Folded bellows cover a slide, and the stiffener in each pleat hangs on two parallel rods so that the skirts stay 2 mm clear of the table. The end plates' inner faces are 520 mm apart and can take a blind seat 3.5 mm deep at each end, with its centre 47 mm above the table. A moving carriage straddles each rod with a groove 8 mm wide, and ball blocks pass under it with their tops at 43 mm. One rod bears half of two 90 g bellows, and the stiffeners slide along it in dusty, sometimes damp air. The stages need 800 a year.

Sag decides the diameter, because there are only 4 mm from the rod's axis down to the ball blocks. A 6 mm rod leaves 1 mm. It weighs about 1.2 N and carries 0.9 N of bellows. Spread over 520 mm that bends it 5 × 2.1 × 520³ / (384 × 193,000 × 63.6) = 0.3 mm, so 0.7 mm remains, and the skirts keep most of their 2 mm. In the 8 mm groove it has 1 mm on each side.

Stainless 304 slides clean and does not rust without a coating. The wire machine straightens the rod and cuts it to length, with no bends.

The length is 526.5 mm: 520 mm plus two seats of 3.5 mm, less 0.5 mm of end play, so the rod never pushes the plates apart. Chamfers of 0.5 mm help it into its seats.

The model, in CadQuery:

```python
"""Guide rod. It runs along X from one end at the origin; its axis, here at Z = 0, lies 47 mm above the table."""

import cadquery as cq

LEAD_IN = 0.5  # chamfer at both ends
BASE_L = 520
ROD_D = 6
ROD_SEAT_DEPTH = 3.5
ROD_END_PLAY = 0.5
ROD_L = BASE_L + 2 * ROD_SEAT_DEPTH - ROD_END_PLAY

result = (
    cq.Workplane("YZ")
    .circle(ROD_D / 2)
    .extrude(ROD_L)
    .edges("%CIRCLE")
    .chamfer(LEAD_IN)
)
```
